A fingertip has to reach a small tactile switch behind the panel of a rack power unit. Measured from the steel's outer face, the panel is 1.2 mm thick with a 12 mm hole and carries a 0.4 mm film outside. The switch's stem, 3.5 mm across, ends 2 mm behind that face in line with the hole; it moves 0.25 mm at about 1.6 N, its own dome returns it, and its body begins 4.5 mm behind the face. The part must not fall out, nor hold the switch down by itself. Dry rooms, 20,000 a year.

The switch already has a spring, so this can be a loose cap, trapped between panel and switch. I mould it in V0 PC-ABS, parted at the back of the flange.

The cap is 11.5 mm across, 0.25 mm clear of the hole all round. It stands 1 mm out of the steel, so after its 0.25 mm stroke it is still 0.35 mm above the film. A 14 mm flange behind the panel keeps it in. At rest the flange is 0.5 mm from the steel; if it touched, the panel could press the switch.

A socket 4 mm wide sits loosely over the stem and is 1.7 mm deep. The cap can only rise 0.5 mm before the flange stops it, so it can't leave the stem. The socket's rim ends 0.8 mm from the switch's body, more than the stroke. The inside is hollowed round the socket to avoid a thick lump that would sink the face. The socket's own ring has to be thin too: on a face of 1.6 mm about 1 mm, 60% of the face, is the most that leaves no mark, and a solid seat for the stem, with a 2.4 mm bore above it, would make the ring 1.7 mm thick there. So the 4 mm bore runs right up to the back of the face, which leaves a ring of 0.9 mm, and the stem pushes on two crossed ribs in it. They are 0.6 mm thick, so 0.85 mm across where they meet and about 1 mm where they join the ring, and end 2 mm behind the steel's outer face, at the stem's tip.

The model, in FreeCAD:

```python
"""Display button. z = 0 is the panel's face. The flange keeps it behind the wall; the socket sits loosely over the switch's stem."""

import math

import FreeCAD as App
import Part
from FreeCAD import Vector

T = 1.2
BUTTON_D = 11.5
BUTTON_FLANGE, FLANGE_Z, BUTTON_SOCKET = 14, (-T - 0.5, -T - 1.7), 4  # clear of the wall, which must not hold the switch down
DISPLAY_W = 8
SWITCH_H = 6
STEM_RIB = 0.6  # crossed ribs that the stem pushes on; a solid seat would sink the face

cavity_z = -0.6

height = 1 - FLANGE_Z[0]
button = Part.makeCone(
    BUTTON_D / 2,
    BUTTON_D / 2 - height * math.tan(math.radians(1)),
    height,
    Vector(0, 0, FLANGE_Z[0]),
)
button = button.makeFillet(0.5, [e for e in button.Edges if e.CenterOfMass.z > 0.99])
button = button.fuse(Part.makeCylinder(BUTTON_FLANGE / 2, FLANGE_Z[0] - FLANGE_Z[1], Vector(0, 0, FLANGE_Z[1])))
button = button.cut(Part.makeCylinder(BUTTON_D / 2 - 1.3, 3, Vector(0, 0, cavity_z - 3)))

socket_base = Vector(0, 0, cavity_z - 3.1)
socket = Part.makeCylinder(BUTTON_SOCKET / 2 + 0.9, 3.1, socket_base)
socket = socket.cut(Part.makeCylinder(BUTTON_SOCKET / 2, 3.1, socket_base))
button = button.fuse(socket)

rib_z = SWITCH_H - DISPLAY_W
for x, y in ((BUTTON_SOCKET + 0.9, STEM_RIB), (STEM_RIB, BUTTON_SOCKET + 0.9)):  # their ends run into the ring
    button = button.fuse(Part.makeBox(x, y, cavity_z - rib_z, Vector(-x / 2, -y / 2, rib_z)))

result = button.removeSplitter()
Part.show(result)
```
